- Side leg of a motion seat's floor frame. It carries a levelling foot out to one side.
- Datum: centreline of the frame's spine, a 40 × 40 mm tube. The leg is welded square to the spine's side face, 20 mm from the datum, with top and bottom flush.
- Foot: M8 stud, 335 mm from the datum, in a 30 × 30 × 8 mm pad welded under the leg. The stud stands up to 11 mm above the pad.
- A 20 × 20 mm strut is welded on top, centred 260 mm from the datum, and rises at 45° to the post.
- The outer end is closed by a push-in plug that reaches 14 mm inside.
- Load: 1,000 N upward at the foot, when the seat leans on one side.
- Indoors, on concrete that gets mopped.
- Two a year.

The leg is a cantilever with its load near the tip, and it has to meet a 40 mm tube flush. A 40 × 40 × 2.5 mm tube in S355 does both, sawn square at each end.

If the strut is ignored, the moment at the spine is 1,000 N × 315 mm = 315 N m. On 4.1 cm³ that is about 77 MPa, well within S355.

The tube runs from 20 to 370 mm. The last 35 mm beyond the foot keep the plug clear of the stud. One 9 mm hole through the bottom wall only lets the M8 stud rise inside. The top wall stays whole, so no water gets in from above.

CAD program (FreeCAD, mm):

```python
"""Outrigger."""

import FreeCAD as App
import Part
from FreeCAD import Vector


STAND_TUBE = (40, 40, 4, 6)
STAND = STAND_TUBE[0]
BASE_TUBE = (STAND, STAND, 2.5, 5)
BASE_WIDTH = 740
FOOT_Y = 335
CLEAR = {3: 3.4, 4: 4.5, 6: 6.6, 8: 9, 12: 13}  # clearance holes, ISO 273


def rounded_bar(w, h, r, start, end):
    bar = Part.makeBox(end - start, w, h, Vector(start, -w / 2, -h / 2))
    middle = (start + end) / 2
    long_edges = [e for e in bar.Edges if abs(e.CenterOfMass.x - middle) < 1e-3]
    return bar.makeFillet(r, long_edges)


def sawn_tube(size, start, end):
    """Rectangular tube along x."""
    w, h, wall, r = size
    outside = rounded_bar(w, h, r, start, end)
    inside = rounded_bar(w - 2 * wall, h - 2 * wall, r - wall, start, end)
    return outside.cut(inside)


start = STAND / 2
feet = (FOOT_Y,)

bar = sawn_tube(BASE_TUBE, start, BASE_WIDTH / 2)
for x in feet:
    bar = bar.cut(Part.makeCylinder(CLEAR[8] / 2, STAND, Vector(x, 0, -STAND)))  # room for the feet's studs

result = bar
Part.show(result)
```
